Two upright channel rails form the outer stage of a forklift mast. This part joins their lower ends and carries the two lift cylinders. Datum: the mast's middle and the rails' front edge.

- Rails: 144 mm deep, 55 mm wide, 18 mm thick, open toward each other, outer faces at ±295 mm.
- The inner mast comes down through the part: ±236 mm wide, from the front back to 144 mm. Its rollers, 107.6 mm across and centred at 72 mm, reach out to ±277 mm.
- Each cylinder rod stands at ±346 mm, 75 mm back, on a ball seat 36 mm across, with a 20 mm stud that must be free to swivel. It pushes down with 36 kN and pulls up with 27 kN.
- Outdoors, close to the ground.
- 60 a year.

The inner mast has to drop through, so the foot is a plate open to the front: a bar 49 mm deep behind the mast ties two wings together. The opening leaves 3 mm beside the inner mast and 5 mm behind it. A notch in each wing follows the inside of the rail, 110 mm long, so that the rollers pass too. Each rail stands on what is left under its web and flanges, and is welded there.

The wings reach out to the rods. A rod's 36 kN acts 51 mm outside the rail, which makes 1.84 kN m. The wing is 198 mm wide there, and at 25 mm thick it has 89 MPa if the whole width works. S355 leaves room for a narrower share. The stud holes are 24 mm, 2 mm free all round, for the swivel. Laser cutting gives the outline; the stud holes are drilled.

The model, in OpenSCAD:

```openscad
// Mast foot. It carries the outer rails and the lift rods; the inner mast and its
// lowest rollers drop through its mouth. y runs to the rear, from 22 mm ahead of
// the rails' front edge.

$fn = 96;
eps = 0.01;

SIDES = [-1, 1];  // right, left: as the machine drives
RAIL_D = 144;
RAIL_T = 18;
RAIL_Y = 22;
RAIL_BACK = RAIL_Y + RAIL_D;
INNER_X = 236;
ROLLER_ROOM = 41;
OUTER_X = INNER_X + ROLLER_ROOM + RAIL_T;
FOOT_T = 25;
TIE_Y = [RAIL_BACK + 5, 241];
RAM_X = 346;
RAM_Y = 97;
RAM_HOLE = 24;

mouth = INNER_X + 3;
web = OUTER_X - RAIL_T + 1;
front = RAIL_Y + RAIL_T - 1;
rear = RAIL_BACK - RAIL_T + 1;

function unit(v) = v / norm(v);

// The points of a corner at p, between its neighbours a and b, rounded to radius r
function corner(a, p, b, r) =
    r == 0 ? [p] :
    let (
        u = unit(a - p),
        v = unit(b - p),
        half = acos(u * v) / 2,
        centre = p + unit(u + v) * r / sin(half),
        start = p + u * r / tan(half) - centre,
        from = atan2(start.y, start.x),
        sweep = sign(cross(-u, v)) * (180 - 2 * half),
        steps = ceil(abs(sweep) * $fn / 360)
    )
    [for (i = [0:steps])
        let (t = from + sweep * i / steps)
        centre + r * [cos(t), sin(t)]];

// A polygon through [x, y, radius]; radius 0 leaves the corner sharp
module outline(corners) {
    n = len(corners);
    points = [for (c = corners) [c.x, c.y]];
    polygon([for (i = [0:n - 1])
        each corner(points[(i + n - 1) % n], points[i], points[(i + 1) % n], corners[i][2])]);
}

// The corners on the +x side, and back along their mirror images.
function both_halves(corners) = concat(
    corners,
    [for (i = [len(corners) - 1:-1:0]) [-corners[i].x, corners[i].y, corners[i][2]]]
);

module holes(d, places) {
    for (p = places)
        translate([p.x, p.y, -eps])
            cylinder(d = d, h = FOOT_T + 2 * eps);
}

difference() {
    linear_extrude(height = FOOT_T)
        outline(both_halves([
            [mouth, TIE_Y[0], 3],
            [mouth, rear, 0],
            [web, rear, 0],
            [web, front, 0],
            [mouth, front, 0],
            [mouth, RAIL_Y, 0],
            [OUTER_X + 25, RAIL_Y, 15],
            [RAM_X + 36, RAM_Y - 35, 20],
            [RAM_X + 36, RAM_Y + 55, 20],
            [OUTER_X + 15, 220, 20]
        ]));
    holes(RAM_HOLE, [for (s = SIDES) [s * RAM_X, RAM_Y]]);
}
```
